We need the bottom plate of a walking robot's torso, 20 a year, for indoor use. Datum: x from the middle, y backward from the hip axis, z up from the pelvis beam's top.

- The beam, 24 mm wide along x = 0, carries both legs. It has M5 threads at y = -36, 34, 66, 98 and 128.
- Side plates close on x = ±92, with M4 screws at z = 5, y = -36, 12, 60 and 112.
- A rear panel closes on y = 140, with M3 screws at z = 5, x = -60, 20 and 60.
- The front edge is flush with the beam's end, at y = -53. Two rubber bumpers, 28 mm wide and 10 mm high, are glued on it at x = ±64.
- At z = 10 stand battery guides (M3 at x = ±86, y = -22 and 32), a front rail (M3 at ±62, -46) and a circuit board's pillars (M3 at ±40, y = 57 and 103).
- Leg cables pass at (±60, 92), in grommets made for a 20 mm hole in a 3 mm panel.

Worst load: 600 N upward on one foot, 130 mm off centre.

The legs try to tip the beam off this plate with 600 x 0.130 = 78 N m. About the beam's edge, 12 mm from the screws, that is 6.5 kN, or 1.3 kN for each M5. The plate therefore keeps its full 10 mm over the beam. The M5 heads sink 6 mm, below the surface, with 4 mm of metal under them.

Elsewhere it can be thin. Four pockets from below leave a 3 mm skin, which is what the grommets clip into and what the board's pillars screw into. The pockets stop 15 mm from the sides, because the M4 edge threads are 11 mm deep and their drill goes 2 mm further. At the back, 11 mm is enough for M3 threads 7 mm deep. The rail and guide screws fall outside the pockets and get the whole thickness.

It is milled from 6061 plate. Pocket corners have 6.5 mm radius, so a stout cutter clears them.

The part in FreeCAD (millimetres):

```python
"""Floor. Here z counts from the hip axis: the beam's top, z = 0 in the brief, is at z = 52."""

import math
import FreeCAD as App
import Part
from FreeCAD import Vector

PITCH = {2.5: 0.45, 3: 0.5, 4: 0.7, 5: 0.8, 6: 1.0}
CLEAR = {2.5: 2.9, 3: 3.4, 4: 4.5, 5: 5.5, 6: 6.6}
SINK = {2.5: 5.2, 3: 6.2, 4: 7.8, 5: 9.5}  # counterbores


def both(*points):
    """The points and their mirror images across the first coordinate."""
    return [(s * u, v) for u, v in points for s in (1, -1)]


INNER_X = 92
BACK_Y = 140
NOSE_Y = -53
FLOOR_Z, FLOOR_TOP, FLOOR_SKIN, PELVIS_SINK = 52, 62, 3, 6
SIDE_BOLTS_LOW = (-36, 12, 60, 112)
RAIL_BOLTS = both((62, -46))
PELVIS_X = 12
PELVIS_BOLTS = [(0, y) for y in (-36, 34, 66, 98, 128)]
PANEL_BOLTS = [(x, (FLOOR_Z + FLOOR_TOP) / 2) for x in (-60, 20, 60)]
GUIDE_BOLTS = both((86, -22), (86, 32))
BUS_Y = 80
BUS_HOLES = both((40, -23), (40, 23))
LEG_WAYS, GROMMET_D = both((60, 92)), 20  # holes in the floor for the legs' harnesses
ALONG = {"x": Vector(1, 0, 0), "y": Vector(0, 1, 0), "z": Vector(0, 0, 1)}


def upright(shape):
    """The shape's edges parallel to z."""
    return [e for e in shape.Edges if e.BoundBox.ZLength > 1]


def oblong(u0, u1, v0, v1, radius, z0, z1):
    """A block between those heights with rounded upright edges."""
    block = Part.makeBox(abs(u1 - u0), abs(v1 - v0), z1 - z0, Vector(min(u0, u1), min(v0, v1), z0))
    return block.makeFillet(radius, upright(block))


def holes(axis, centres, d, start, end):
    """Cylinders from start to end along the axis; centres are (y, z), (x, z) or (x, y)."""
    way = ALONG[axis] * math.copysign(1, end - start)
    cylinders = []
    for u, v in centres:
        base = {"x": Vector(start, u, v), "y": Vector(u, start, v), "z": Vector(u, v, start)}[axis]
        cylinders.append(Part.makeCylinder(d / 2, abs(end - start), base, way))
    return cylinders


def tapped(axis, centres, size, start, end):
    """Blind threads, drilled three pitches deeper."""
    return holes(axis, centres, size, start, end) + holes(
        axis, centres, size - PITCH[size], end, end + math.copysign(3 * PITCH[size], end - start))


def sunk(axis, centres, size, start, seat, end):
    """Counterbored holes; the heads bear on seat."""
    return holes(axis, centres, SINK[size], start, seat) + holes(axis, centres, CLEAR[size], seat, end)


def side_bolts():
    return [(y, (FLOOR_Z + FLOOR_TOP) / 2) for y in SIDE_BOLTS_LOW]


def edge_threads():
    """The side plates' and the rear panel's threads in the floor."""
    cylinders = []
    for s in (1, -1):
        cylinders += tapped("x", side_bolts(), 4, s * INNER_X, s * (INNER_X - 11))
    return cylinders + tapped("y", PANEL_BOLTS, 3, BACK_Y, BACK_Y - 7)


floor = Part.makeBox(2 * INNER_X, BACK_Y - NOSE_Y, FLOOR_TOP - FLOOR_Z, Vector(-INNER_X, NOSE_Y, FLOOR_Z))
floor = floor.makeFillet(2, [e for e in upright(floor) if e.CenterOfMass.y < NOSE_Y + 1])

cuts = []
for s in (1, -1):
    for y0, y1 in ((-41, 42), (47, BACK_Y - 11)):
        cuts.append(oblong(s * PELVIS_X, s * (INNER_X - 15), y0, y1, 6.5, FLOOR_Z, FLOOR_TOP - FLOOR_SKIN))
cuts += sunk("z", PELVIS_BOLTS, 5, FLOOR_TOP, FLOOR_TOP - PELVIS_SINK, FLOOR_Z)
cuts += holes("z", RAIL_BOLTS + GUIDE_BOLTS + [(x, BUS_Y + y) for x, y in BUS_HOLES], 3, FLOOR_Z, FLOOR_TOP)
cuts += holes("z", LEG_WAYS, GROMMET_D, FLOOR_Z, FLOOR_TOP)
cuts += edge_threads()
for tool in cuts:
    floor = floor.cut(tool)

result = floor.removeSplitter()
Part.show(result)
```
